This block closes the front of a peristaltic pump. It holds the rotor's front bearing and the push latch. Datum: the rotor's axis and the block's inner face, x forward.

- Bearing: 16 x 5 mm, flush with the inner face.
- Top plate: 8 mm thick, underside 30 mm above the axis, reaching x = 20. The block hangs from it and must keep the bearing in line.
- Latch: a plate 26 mm wide with its back at x = 20. It turns on a 3 mm pin at x = 13, 5 mm below the axis, with a rib 10 mm wide. It needs stops at rest and at 12° pushed in. A 6 mm spring, 15 mm long, presses it 18 mm above the axis.
- Jaw: closes from below round the block, in a trough 41 mm wide with its floor 12 mm down. The 27 mm gap in its front wall must be centred by the block.
- Ball catch, 4 x 5 mm: in the inner face, 8 mm left and 13 mm up, standing out by 0.7 mm.

The bearing pushes up with 58 N; the pin pulls down with 82 N. 300 a year.

Bearing and latch pin pull in opposite directions, so both sit in one solid block of 6061, milled and anodised. Most of the load closes inside it, and the top plate sees only the 24 N difference and its moment.

The bearing seat is bored to 15.99 mm, with a 13 mm relief behind it for the inner ring. The body is 26.8 mm wide, 0.1 mm less than the jaw's gap on each side, and 1 mm bevels below lead the jaw on. Near the top it widens to 39 mm. These wings make room for two M4 threads beside two 3 mm dowels, which keep the bearing in line.

The latch rests on a pad below the pin at x = 20, held there by the spring above. Pushed in, its top meets the face at x = 13.7. A slot 10.4 mm wide takes the rib, so the pin is held on both sides of it. The spring sits in a 6.5 mm pocket above the bearing.

The part in FreeCAD (millimetres):

```python
"""Front block. The origin is on the rotor's axis, 49 mm behind the block's inner face; x is forward, y to the right as seen from the front, z up."""

import FreeCAD as App
import Part
from FreeCAD import Vector

PRESS = 0.02
LOOSE = 0.3
CATCH_D = 4
CATCH_L = 5
BAY = 49
PUMP_FRONT = 69
PUMP_BOTTOM = -21
SEAT_Z = 30
JAW_FLOOR = -12
GAP = 0.5
TOP_FRONT_HOLES = [(57, -15.5), (57, 15.5)]
FRONT_DOWELS = [(57, -8), (57, 8)]
DOWEL_SEAT = 5.5
LATCH_PIVOT = (62, -5)
LATCH_TOP = 24.5
LATCH_FACE = 62.7
WING_X, PIN_BOSS, BLOCK_HALF, RIB_ROOM, LATCH_RIB, LATCH_SPRING_Z, SPRING_D, SPRING_L = 61.5, 66, 13.4, 57, 5, 18, 6, 15
BEARING_D = 16
BEARING_W = 5
BEARING_BACK = 13
BEARING_SEAT = BEARING_D - 0.01  # N7
LOADER_HALF = 48
LOADER_CATCH = (-8, 13)
CATCH_SEAT = CATCH_L - (BAY - LOADER_HALF - LOOSE)
PITCH = {2.5: 0.45, 3: 0.5, 4: 0.7, 5: 0.8, 6: 1}
WAY = {"+X": Vector(1, 0, 0), "-X": Vector(-1, 0, 0), "+Y": Vector(0, 1, 0), "-Y": Vector(0, -1, 0), "+Z": Vector(0, 0, 1), "-Z": Vector(0, 0, -1)}


def on(face, level, points=((0, 0),)):
    """Places on a face that looks that way; points give the other two coordinates in x, y, z order."""
    k = "XYZ".index(face[1])
    return [(Vector(*p[:k], level, *p[k:]), WAY[face]) for p in points]


def span(x0, x1, y0, y1, z0, z1):
    """A box between limits."""
    return Part.makeBox(x1 - x0, y1 - y0, z1 - z0, Vector(x0, y0, z0))


def holes(shape, places, d, depth):
    for point, way in places:
        shape = shape.cut(Part.makeCylinder(d / 2, depth, point, way * -1))
    return shape


def tapped(shape, places, d, depth):
    """Blind threads, with the tap drill two pitches deeper."""
    shape = holes(shape, places, d, depth)
    return holes(shape, places, d - PITCH[d], depth + 2 * PITCH[d])


def reamed(shape, places, d, depth, fit=-PRESS):
    """Blind seats for dowels."""
    shape = holes(shape, places, d + fit, depth)
    return holes(shape, places, d - 0.2, depth + 0.5)


low = JAW_FLOOR + 1
p = span(BAY, WING_X, -BLOCK_HALF, BLOCK_HALF, low, SEAT_Z)
p = p.fuse(span(BAY, WING_X, -19.5, 19.5, 15, SEAT_Z)).removeSplitter()
corners = [e for e in p.Edges
           if abs(abs(e.CenterOfMass.y) - BLOCK_HALF) < 1e-4 and abs(e.CenterOfMass.z - 15) < 1e-4]
p = p.makeFillet(3.5, corners)

p = p.multiFuse([
    span(BAY, LATCH_FACE, -BLOCK_HALF, BLOCK_HALF, low, SEAT_Z),
    span(BAY, PIN_BOSS, -BLOCK_HALF, BLOCK_HALF, low, LATCH_PIVOT[1] + 5),
    span(BAY, PUMP_FRONT, -BLOCK_HALF, BLOCK_HALF, LATCH_TOP + 1.5, SEAT_Z),
    span(BAY, PUMP_FRONT, -BLOCK_HALF, BLOCK_HALF, low, LATCH_PIVOT[1] - 1),  # the spring holds the latch against this pad
]).removeSplitter()
leads = [e for e in p.Edges
         if abs(abs(e.CenterOfMass.y) - BLOCK_HALF) < 1e-4 and abs(e.CenterOfMass.z - low) < 1e-4]
p = p.makeChamfer(1, leads)  # leads the jaw onto the middle

# room for the latch's rib
room = span(RIB_ROOM, RIB_ROOM + 20, -LATCH_RIB - 0.2, LATCH_RIB + 0.2, PUMP_BOTTOM, LATCH_PIVOT[1] + 9)
room = room.makeFillet(3.5, [e for e in room.Edges if e.BoundBox.XLength > 19])
p = p.cut(room)

p = holes(p, on("-X", BAY), BEARING_SEAT, BEARING_W)
p = holes(p, on("-X", BAY), BEARING_BACK, BEARING_W + 1)
p = reamed(p, on("-X", BAY, [LOADER_CATCH]), CATCH_D, CATCH_SEAT)
p = holes(p, on("+X", PUMP_FRONT, [(0, LATCH_SPRING_Z)]), SPRING_D + GAP, SPRING_L)
p = holes(p, on("-Y", -BLOCK_HALF, [LATCH_PIVOT]), 3 - PRESS, 2 * BLOCK_HALF)
p = tapped(p, on("+Z", SEAT_Z, TOP_FRONT_HOLES), 4, 10)
p = reamed(p, on("+Z", SEAT_Z, FRONT_DOWELS), 3, DOWEL_SEAT)

result = p.removeSplitter()
Part.show(result)
```
